- Needed: 12 a year, to keep a camera dry at 100 m (1.0 MPa) on a seabed crawler.
- Datum: front face, on the axis; distances run backwards.
- Front: a glass disc 86 mm across and its flat gasket lie on this face. A bezel of 110 mm outside diameter holds them with 12 M4 screws on a 98 mm circle.
- Camera: its flange, 70 mm across, seats at 24 mm and takes two M3 screws on a 62 mm circle. Its body is 46 mm across and reaches 70 mm behind the seat.
- Behind the body, about 85 mm is needed for a plug and the folded lead.
- Rear: an M10 x 1 cable gland on the axis, 22 mm across its corners, and an 18 mm zinc anode with an M4 screw.
- Two clamps with 100 mm bores, 12 mm wide, hold it at 50 and 110 mm.

Everything but the small holes lies on one axis, so the housing is turned from 6061-T6 bar: the tail first, then the bore from the front.

- Head: 110 mm across and 20 mm long, to match the bezel. A 72 mm bore, 24 mm deep, takes the camera's flange and leaves metal for the M4 threads outside the glass.
- Bore: 50 mm, 2 mm clear of the body all round. It ends at 185 mm, which leaves 91 mm for plug and lead.
- Barrel: 100 mm for the clamps. Its 25 mm wall is far more than pressure needs; I accept the mass for a simple bore.
- Tail: 76 mm over the last 45 mm, so that the anode's thread lies in the wall beside the bore, clear of the gland. Its 13 mm wall sees about 3.5 MPa.
- Rear wall: 10 mm, the length of the gland's thread.

Three ring grooves, 0.6 mm deep, lie clear of the clamps. Threads are cut in a jig, and the piece is hard anodised, with the anode's 18 mm seat and all M4 threads masked: the zinc works only on bare metal, and it protects the bezel through the bezel's screws.

CAD program (FreeCAD, mm):

```python
"""Camera housing."""

import math
import FreeCAD as App
import Part
from FreeCAD import Vector

OUTSIDE = ((76, -195, -150), (100, -150, -20), (110, -20, 0))
INSIDE = ((0, -195, -185), (50, -185, -24), (72, -24, 0))
PCD, CLAMP_D, MODULE_PCD = 98, 100, 62
ANODE = Vector(0, 28.5, -195)
BEZEL_SCREWS = 12
CAMERA_SEAMS, SEAM_B, SEAM_H, SEAM_BREAK = (-34, -80, -134), 2, 0.6, 0.3
UP = Vector(0, 0, 1)
DOWN = Vector(0, 0, -1)
COARSE = {3: 0.5, 4: 0.7}
ANODE_SCREW, ANODE_THREAD = 4, 6.6
VENT_D = 10  # M10 x 1


def tapped(points, along, d, depth):
    """Tapped holes; blind ones are drilled three pitches deeper than their thread."""
    pitch = COARSE[d]
    core = round(d - pitch + 0.01, 1)
    drilled = depth + 3 * pitch
    tools = []
    for p in points:
        tool = Part.makeCylinder(core / 2, drilled, p, along)
        tip = Part.makeCone(core / 2, 0, 0.3 * core, p + along * drilled, along)
        thread = Part.makeCylinder(d / 2, depth, p, along)
        tools.append(tool.multiFuse([tip, thread]).removeSplitter())
    return tools


def polar(r, degrees, z):
    return Vector(r * math.cos(math.radians(degrees)), r * math.sin(math.radians(degrees)), z)


def circle_of(count, pcd, z, start=0):
    return [polar(pcd / 2, start + 360 * k / count, z) for k in range(count)]


def turned_outline(outside, inside, lead=0.5):
    """The half section (r, z) of steps (d, from, to), with a lead-in chamfer on each outer corner."""
    sharp = [Vector(d / 2, 0, z) for d, *ends in outside for z in ends]
    sharp += [Vector(d / 2, 0, z) for d, *ends in inside for z in ends][::-1]
    points = []
    for before, here, after in zip(sharp[-1:] + sharp, sharp, sharp[1:] + sharp[:1]):
        a, b = here - before, after - here
        if here.x > 0 and a.x * b.z - a.z * b.x > 0:
            a.normalize()
            b.normalize()
            points += [here - a * lead, here + b * lead]
        else:
            points.append(here)
    return points


def turned(points):
    section = Part.Face(Part.makePolygon(points + points[:1]))
    return section.revolve(Vector(0, 0, 0), UP, 360)


def optic_holes():
    _, rear, floor = INSIDE[0]
    module_seat = INSIDE[-1][1]
    return (
        tapped(circle_of(BEZEL_SCREWS, PCD, 0, 90), DOWN, 4, 9)
        + tapped(circle_of(2, MODULE_PCD, module_seat), DOWN, 3, 8)
        + [Part.makeCylinder(VENT_D / 2, floor - rear, Vector(0, 0, rear), UP)]
        + tapped([ANODE], UP, ANODE_SCREW, ANODE_THREAD)
    )


def make_camera_housing():
    barrel = CLAMP_D / 2
    flank = [(barrel - SEAM_H, 0), (barrel - SEAM_BREAK, 0), (barrel + SEAM_BREAK, 2 * SEAM_BREAK)]
    housing = turned(turned_outline(OUTSIDE, INSIDE))
    housing = housing.cut(optic_holes())
    for z in CAMERA_SEAMS:
        groove = [Vector(r, 0, z - flare) for r, flare in flank]
        groove += [Vector(r, 0, z + SEAM_B + flare) for r, flare in flank[::-1]]
        housing = housing.cut(turned(groove))
    return housing.removeSplitter()


result = make_camera_housing()
Part.show(result)
```
